This part holds an electroporation cuvette upright for pulses of up to 3,000 V, under a hinged guard. It sits on a 3 mm deck that rises rearward at 25 degrees. Datum: the middle of the guard's hinge, a 3 mm pin in the plane of the deck's underside.

- Cuvette: 12.5 mm square, 45 mm tall, centred 35.5 mm ahead, foot 54.5 mm below. Plates on its left and right, 1.5 to 21.5 mm up. A nose on the front or back, 3 mm wide, 1.5 mm proud, 18 to 24 mm up. Turned a quarter, it must not connect.
- Two sprung contacts, 7 mm wide, screwed on from below into M3 inserts 6 mm long, 18 mm either side.
- Guard: 63 mm wide, reaching 65 mm forward along the slope, with two 15 mm arms whose tails pass below the deck.
- Latch: 15 mm wide, on a 3 mm pin 52 mm ahead, 40 mm below.
- Four spring clips that grip the deck from below, on 2.9 mm tapping screws 39.5 mm either side, 15 and 42 mm ahead. Their seats lie 6.5 mm below the deck's underside.
- Carrier for the guard's interlock: two legs, hung on 2.9 mm tapping screws 39.5 mm either side, 6.5 mm behind. Their seats lie 2.5 mm below the datum.

The open guard takes 75 N at its edge. Spilt liquid, 20 ml, must leave downward. 300 a year.

Pocket, well, hinge and latch must stay in line with each other, so they are one injection moulding. Flame-retardant polycarbonate insulates and is tough enough for the hinge. Walls are 2 mm, mostly with 1 degree of draft.

The pocket is 12.65 mm square at its floor. Half a degree of draft opens it to 13.0 mm over a 22.5 mm guide, so the cuvette stays upright. Keyways at front and back, 4.5 mm wide and 9 mm deep, take the nose. Turned a quarter, the cuvette hangs on its nose 6 mm high and shows the contacts only plastic.

The contacts reach in through side windows, 10.4 mm wide at the bottom. Their 3 degree faces let the mould halves shut on each other, which saves slides.

The pocket's rim stands 2.5 mm above the well's floor, so a small spill runs to the well's 5 mm drain first. The pocket has its own 7 mm drain.

Both pin holes lie across the mould's opening direction, so they are drilled and reamed afterwards, to 2.98 mm for a tight 3 mm pin.

The part in FreeCAD (millimetres):

```python
"""Chamber."""

import FreeCAD as App
import Part
from FreeCAD import Vector
from math import cos, radians, tan

SLOPE = 25
ABS_T = 3
M3_CLEAR = 3.4
M3_INSERT = 4
PILOT = 2.4
SIDES = (-1, 1)
CLIP_DROP = 6.5
INSERT_BOSS = 8
INSERT_L = 6
SCREW_BOSS = 6
RIB_T = 1.3
RIM = App.Placement(Vector(0, 0, 0), App.Rotation(Vector(1, 0, 0), SLOPE))
WALL = 2
DRAFT = 1
PIN_TIGHT = 2.98
HINGE_PIN_L = 69
LATCH_PIN_L = 20
PLATE_W, PLATE_FRONT, PLATE_REAR, PLATE_FRONT_R, PLATE_REAR_R = 90, -85, 13, 15, 5
WELL_W, WELL_FRONT, WELL_REAR, WELL_Z = 64, -61.6, -7.6, -33
SLOT_IN, SLOT_REAR, SLOT_SILL = 15, 4, -8
SHUT_OFF, COVE = 3, WALL / 2  # draft where the mould's halves shut on each other; radius between well and plate
SLOT_BACK = App.Placement(Vector(0, SLOT_REAR, SLOT_SILL), App.Rotation(Vector(1, 0, 0), 90 - SHUT_OFF))
CHEEK_BACK = SLOT_BACK * App.Placement(Vector(0, 0, 0.3), App.Rotation())
POCKET, POCKET_Y, POCKET_TOP, POCKET_DEPTH, POCKET_GUIDE, LEAD_IN, COLLAR = 12.65, -35.5, -30.5, 24, 22.5, 25, 20  # cuvette holder for 12.5 x 12.5 x 45
POCKET_Z = POCKET_TOP - POCKET_DEPTH
KEY_W = 4.5
KEY_REACH = 8.25
KEY_DEPTH = 9
POCKET_DRAIN, WELL_DRAIN, WELL_DRAIN_AT, SPOUT_L, WELL_R = 7, 5, (26, -52), 4, 2
REST_X, BOSS_X, CLIP_YS, BLOCK_BOSS_Y = 20, 39.5, (-42, -15), 6.5
CONTACT_SLOT = (5, 10.4, 21.3)
CONTACT_SLOT_X = 7.6
CONTACT_X = 18
CARRIER_Z = (-10.5, 10.5)
LEG_W = 9
LEG_T = 8
LATCH_AT = (0, -52, -40)
LATCH_W = 15
LATCH_SILL = -28.5


def level(y, offset=0):
    """Height at y of the rim's sloping plane, or of one offset from it."""
    return y * tan(radians(SLOPE)) + offset / cos(radians(SLOPE))


def lift(edge):
    """Distance of an edge's middle from the rim's plane."""
    return RIM.inverse().multVec(edge.CenterOfMass).z


def over(plane, offset=0, height=150):
    """A slab that covers all above a plane, up to a height."""
    slab = Part.makeBox(300, 300, height, Vector(-150, -150, offset))
    return slab.transformed(plane.toMatrix())


def spread(height, draft=DRAFT):
    """How far a wall with draft leans out over its height."""
    return height * tan(radians(draft))


def bosses(places, outside, bore, seat, roof):
    """Screw bosses that rise from (x, y, z) to a wall whose underside is at roof(y); only the seat at the mouth has no draft."""
    posts = []
    for x, y, z in places:
        height = roof(y) - z + outside / 2
        post = Part.makeCone(outside / 2, outside / 2 + spread(height, DRAFT / 2), height, Vector(x, y, z))
        post = post.cut(Part.makeCylinder(bore / 2, seat, Vector(x, y, z)))
        depth = roof(y) - z - seat - 0.3
        post = post.cut(Part.makeCone(bore / 2, bore / 2 - spread(depth), depth, Vector(x, y, z + seat)))
        posts.append(post)
    return posts


def drafted(z, height, width, y0, y1, x=0, draft=DRAFT):
    """A block about x, from y0 to y1 at level z, that widens upward by the mould's draft."""
    half, lean = width / 2, spread(height, draft)
    # a wedge rises along y, so it is stood up afterwards
    block = Part.makeWedge(-half, 0, -y1, -y1 - lean, -half - lean,
                           half, height, -y0, -y0 + lean, half + lean)
    return block.rotated(Vector(0, 0, 0), Vector(1, 0, 0), 90).translated(Vector(x, 0, z))


def rounded(size, radius, z):
    """A square wire with rounded corners about the pocket's axis."""
    half, core = size / 2, size / 2 - radius
    edges = []
    for turn in range(4):
        side = Part.makeLine(Vector(half, -core, z), Vector(half, core, z))
        corner = Part.makeCircle(radius, Vector(core, core, z), Vector(0, 0, 1), 0, 90)
        edges += [e.rotated(Vector(0, 0, 0), Vector(0, 0, 1), 90 * turn) for e in (side, corner)]
    return Part.Wire(edges).translated(Vector(0, POCKET_Y, 0))


CHAMBER_CLIPS = [(side * BOSS_X, y, level(y) - CLIP_DROP) for side in SIDES for y in CLIP_YS]
CARRIER_BOSSES = [(side * BOSS_X, BLOCK_BOSS_Y, CARRIER_Z[0] + LEG_T) for side in SIDES]
CONTACT_BOSSES = [(side * CONTACT_X, POCKET_Y, POCKET_Z) for side in SIDES]


def chamber_hollow():
    """The well, the two hinge slots and the latch's notch: all that opens upward above the pocket."""
    flare = spread(SLOT_SILL - WELL_Z)
    hollow = drafted(WELL_Z, 50, WELL_W, WELL_FRONT, WELL_REAR)
    hollow = hollow.makeFillet(WELL_R, [e for e in hollow.Edges if e.CenterOfMass.z < WELL_Z + 0.1])
    slots = [drafted(SLOT_SILL, 25, WELL_W / 2 + flare - SLOT_IN, WELL_REAR - WALL, PLATE_REAR,
                     side * (WELL_W / 2 + flare + SLOT_IN) / 2) for side in SIDES]
    hollow = hollow.multiFuse(slots).common(over(SLOT_BACK))
    notch = drafted(LATCH_SILL, 20, LATCH_W + 0.5, WELL_FRONT - 2 * WALL, WELL_FRONT + 1)
    return hollow.fuse(notch).removeSplitter()


def cuvette_pocket():
    """A close guide with the least draft, under a lead-in. Turned a quarter, a cuvette stays high on its nose."""
    guide = drafted(POCKET_Z, POCKET_GUIDE, POCKET, POCKET_Y - POCKET / 2, POCKET_Y + POCKET / 2, draft=DRAFT / 2)
    mouth = POCKET + 2 * spread(POCKET_GUIDE, DRAFT / 2)
    lead_in = drafted(POCKET_Z + POCKET_GUIDE, POCKET_DEPTH - POCKET_GUIDE + 1, mouth,
                      POCKET_Y - mouth / 2, POCKET_Y + mouth / 2, draft=LEAD_IN)
    key = drafted(POCKET_TOP - KEY_DEPTH, KEY_DEPTH + 1, KEY_W,
                  POCKET_Y - KEY_REACH, POCKET_Y + KEY_REACH, draft=DRAFT / 2)
    return guide.multiFuse([lead_in, key]).removeSplitter()


def chamber_openings():
    """Windows in which the contacts stand free, and the drains of pocket and well."""
    width, length, height = CONTACT_SLOT
    openings = [drafted(POCKET_Z - WALL, WALL + height, width, POCKET_Y - length / 2, POCKET_Y + length / 2,
                        side * CONTACT_SLOT_X, -SHUT_OFF) for side in SIDES]
    for d, place, depth in ((POCKET_DRAIN, (0, POCKET_Y, POCKET_Z), WALL), (WELL_DRAIN, (*WELL_DRAIN_AT, WELL_Z), WALL + SPOUT_L)):
        openings.append(Part.makeCone(d / 2, d / 2 + spread(depth), depth, Vector(*place), Vector(0, 0, -1)))
    return openings


def chamber_moulding():
    flare = spread(SLOT_SILL - WELL_Z + WALL)
    inside_plate = over(RIM, ABS_T + WALL / 2)

    well = drafted(WELL_Z - WALL, 50, WELL_W + 2 * WALL, WELL_FRONT - WALL, WELL_REAR + WALL)
    cheeks = WELL_W / 2 + WALL + flare, SLOT_IN - WALL
    well = well.multiFuse([drafted(SLOT_SILL, 25, cheeks[0] - cheeks[1], WELL_REAR, PLATE_REAR, side * sum(cheeks) / 2) for side in SIDES])
    well = well.common(over(CHEEK_BACK)).cut(inside_plate).removeSplitter()

    holder = POCKET / 2 + WALL
    under = [
        drafted(POCKET_Z - WALL, POCKET_DEPTH - 1, 2 * holder, POCKET_Y - holder, POCKET_Y + holder),
        drafted(POCKET_TOP - KEY_DEPTH - WALL, KEY_DEPTH - 1, KEY_W + 2 * WALL, POCKET_Y - KEY_REACH - WALL, POCKET_Y + KEY_REACH + WALL),
        Part.makeCone(WELL_DRAIN / 2 + WALL, WELL_DRAIN / 2 + WALL + spread(SPOUT_L + 1), SPOUT_L + 1,
                      Vector(*WELL_DRAIN_AT, WELL_Z - WALL - SPOUT_L)),
    ]
    for side in SIDES:
        under.append(drafted(LATCH_AT[2] - 4, 10, WALL, LATCH_AT[1] - 5, LATCH_AT[1] + 5, side * (LATCH_PIN_L - WALL) / 2))
    for z, end in ((CARRIER_Z[0] + LEG_T + 0.5, BLOCK_BOSS_Y - 2.5), (CARRIER_Z[0], BLOCK_BOSS_Y - LEG_W / 2 - 1)):  # ribs keep the carrier's bosses upright
        under += [drafted(z, 22, RIB_T, CLIP_YS[1] + 2.5, end, side * BOSS_X) for side in SIDES]
    under += bosses(CHAMBER_CLIPS + CARRIER_BOSSES, SCREW_BOSS, PILOT, 2, lambda y: level(y, ABS_T))
    under += bosses(CONTACT_BOSSES, INSERT_BOSS, M3_INSERT, INSERT_L, lambda y: WELL_Z - WALL)
    under = under[0].multiFuse(under[1:]).cut(inside_plate).removeSplitter()

    # the shut lid lands on these
    rests = [drafted(WELL_Z - 1, 10, WALL, WELL_FRONT - 1, WELL_FRONT + 6, side * REST_X, -DRAFT).cut(over(RIM)) for side in SIDES]

    chamber = Part.makeBox(PLATE_W, PLATE_REAR - PLATE_FRONT, 100, Vector(-PLATE_W / 2, PLATE_FRONT, POCKET_Z))
    for y, radius in ((PLATE_FRONT, PLATE_FRONT_R), (PLATE_REAR, PLATE_REAR_R)):
        corners = [e for e in chamber.Edges if e.BoundBox.ZLength > 50 and abs(e.CenterOfMass.y - y) < 0.01]
        chamber = chamber.makeFillet(radius, corners)
    chamber = chamber.common(over(RIM, ABS_T, WALL))
    chamber = chamber.makeFillet(1.2, [e for e in chamber.Edges if abs(lift(e) - ABS_T - WALL) < 0.01])
    chamber = chamber.cut(Part.makeBox(LATCH_W + 0.7, WELL_FRONT - PLATE_FRONT + 1, 100,
                                       Vector(-(LATCH_W + 0.7) / 2, PLATE_FRONT - 1, POCKET_Z)))
    chamber = chamber.fuse(well).removeSplitter()
    # where the well meets the plate's underside, but not behind the hinge
    coves = [e for e in chamber.Edges
             if e.Length > WALL and abs(lift(e) - ABS_T) < 0.01
             and WELL_FRONT - 2 * WALL < e.CenterOfMass.y < 0 and abs(e.CenterOfMass.x) < WELL_W / 2 + 2 * WALL]
    chamber = chamber.makeFillet(COVE, coves)
    chamber = chamber.fuse(under).removeSplitter()
    chamber = chamber.cut(chamber_hollow())
    chamber = chamber.multiFuse(rests).removeSplitter()
    rise = POCKET_TOP - WELL_Z
    lean = spread(rise, 10)
    collar = Part.makeLoft([rounded(COLLAR, 2.5, WELL_Z), rounded(COLLAR - 2 * lean, 2.5 - lean, POCKET_TOP)], True, True)
    chamber = chamber.fuse(collar).removeSplitter()
    for opening in [cuvette_pocket()] + chamber_openings():
        chamber = chamber.cut(opening)
    return chamber


chamber = chamber_moulding()
for place, length in (((0, 0, 0), HINGE_PIN_L), (LATCH_AT, LATCH_PIN_L)):
    start = Vector(*place) - Vector((length + 1) / 2, 0, 0)
    chamber = chamber.cut(Part.makeCylinder(PIN_TIGHT / 2, length + 1, start, Vector(1, 0, 0)))
for side in SIDES:  # the hinge pin goes in through the ribs
    chamber = chamber.cut(Part.makeCylinder(M3_CLEAR / 2, 2 * WALL, Vector(side * BOSS_X - WALL, 0, 0), Vector(1, 0, 0)))

result = chamber.removeSplitter()
Part.show(result)
```
